- Reverses the drive for one of a floor robot's two side brushes, so that the brushes turn against each other.
- Datum: the boss it stands on; heights go up from there.
- Turns on a fixed 2 mm steel pin, whose 3.8 mm head has its underside at height 7.3.
- Driven by an acetal gear of 24 teeth, module 0.5, without shift, height 0.1 to 2.7, centre 11.94 mm away. Same speed, 316 rpm. Above its teeth that gear has a flange 10.6 mm across.
- Drives a square rubber belt, 1.4 mm, centred at height 4.9, to a pulley with a 21 mm groove that should turn at about 130 rpm.
- Torque: up to 3.4 N mm, when the belt slips.
- 200,000 a year; dry, some dust.

Equal speed asks for 24 teeth again. Nylon PA6 is chosen because the mate is acetal and the bore runs on steel.

Gear and pulley are one moulding, so nothing can slip between them. The belt's centre runs 0.7 mm outside the groove's floor. An 8 mm groove therefore gives 316 x 9.4/22.4 = 133 rpm. Its flanges are 10.6 mm across, smaller than the 13 mm over the teeth, and clear the neighbour's flange by 1.3 mm.

The bore is 2.2 mm, 0.2 over the pin. The piece is 7 mm tall between boss and head, which leaves 0.3 mm of end play. A ring 2 mm deep is cored into the foot, so that the toothed part is not one thick lump that sinks as it cools.

Two slides form the groove. Gates belong on the top flange, outside the pin's head, so their stubs cannot rub on it.

CAD program (CadQuery, mm):

```python
"""Twin gear. Heights here are taken from the floor under the robot; the top of the boss, the brief's datum, is at 45.5."""

from math import acos, cos, degrees, pi, radians, sin, tan
import cadquery as cq

PLAY = 0.2
LEAD = 0.3
MODULE = 0.5
BACKLASH = 0.06
PULLEY_TEETH = 24
PIN_D = 2
PULLEY_Z = 45.6
BELT_Z = 50.4
BELT = 1.4
SMALL_PULLEY = 8


def polar(r, angle):
    return (r * cos(radians(angle)), r * sin(radians(angle)))


def turned(points):
    """Revolves a section (radius, height) about the Z axis."""
    return cq.Workplane("XZ").polyline(points).close().revolve(360, (0, 0, 0), (0, 1, 0))


def flank(teeth, module):
    """Radius and half tooth angle at the root, the base circle, the middle and the tip of a 20 degree involute."""
    pressure, pitch = radians(20), module * teeth / 2
    base, root, tip = pitch * cos(pressure), pitch - 1.25 * module, pitch + module

    def involute(a):
        return tan(a) - a

    def half(r):
        return (pi / 2 - BACKLASH / module) / teeth + involute(pressure) - involute(acos(min(base / r, 1)))

    return [(r, degrees(half(r))) for r in (root, base, 0.6 * base + 0.4 * tip, tip)]


def toothed(teeth, side):
    """The outline of a wheel with such flanks, one tooth on +x."""
    root, root_angle = side[0]
    outline = cq.Workplane("XY", origin=(0, 0, PULLEY_Z)).moveTo(*polar(root, -root_angle))
    for k in range(teeth):
        middle = 360 * k / teeth
        _, start, mid, tip = [polar(r, middle - angle) for r, angle in side]
        foot2, start2, mid2, tip2 = [polar(r, middle + angle) for r, angle in side]
        outline = (
            outline.lineTo(*start)
            .threePointArc(mid, tip)
            .lineTo(*tip2)
            .threePointArc(mid2, start2)
            .lineTo(*foot2)
            .threePointArc(
                polar(root, middle + 180 / teeth),
                polar(root, middle + 360 / teeth - root_angle),
            )
        )
    return outline.close()


PULLEY_LOW, PULLEY_TOP = BELT_Z - 2.2, BELT_Z + 2.2


def grooved(d):
    """The section of a pulley for the square belt."""
    r, half = d / 2, BELT / 2 + 0.1
    return [
        (0, PULLEY_LOW),
        (r + 1.3, PULLEY_LOW),
        (r + 1.3, BELT_Z - half - 0.5),
        (r, BELT_Z - half),
        (r, BELT_Z + half),
        (r + 1.3, BELT_Z + half + 0.5),
        (r + 1.3, PULLEY_TOP),
        (0, PULLEY_TOP),
    ]


def pulley_gear(bore):
    gear = toothed(PULLEY_TEETH, flank(PULLEY_TEETH, MODULE)).extrude(PULLEY_LOW - PULLEY_Z)
    recess = turned([(2.2, PULLEY_Z), (3.9, PULLEY_Z), (3.5, PULLEY_Z + 2), (2.3, PULLEY_Z + 2)])
    hole = turned([
        (0, PULLEY_Z),
        (bore / 2 + LEAD, PULLEY_Z),
        (bore / 2, PULLEY_Z + LEAD),
        (bore / 2, PULLEY_TOP),
        (0, PULLEY_TOP),
    ])
    return gear.union(turned(grooved(SMALL_PULLEY))).cut(recess).cut(hole)


result = pulley_gear(PIN_D + PLAY)
```
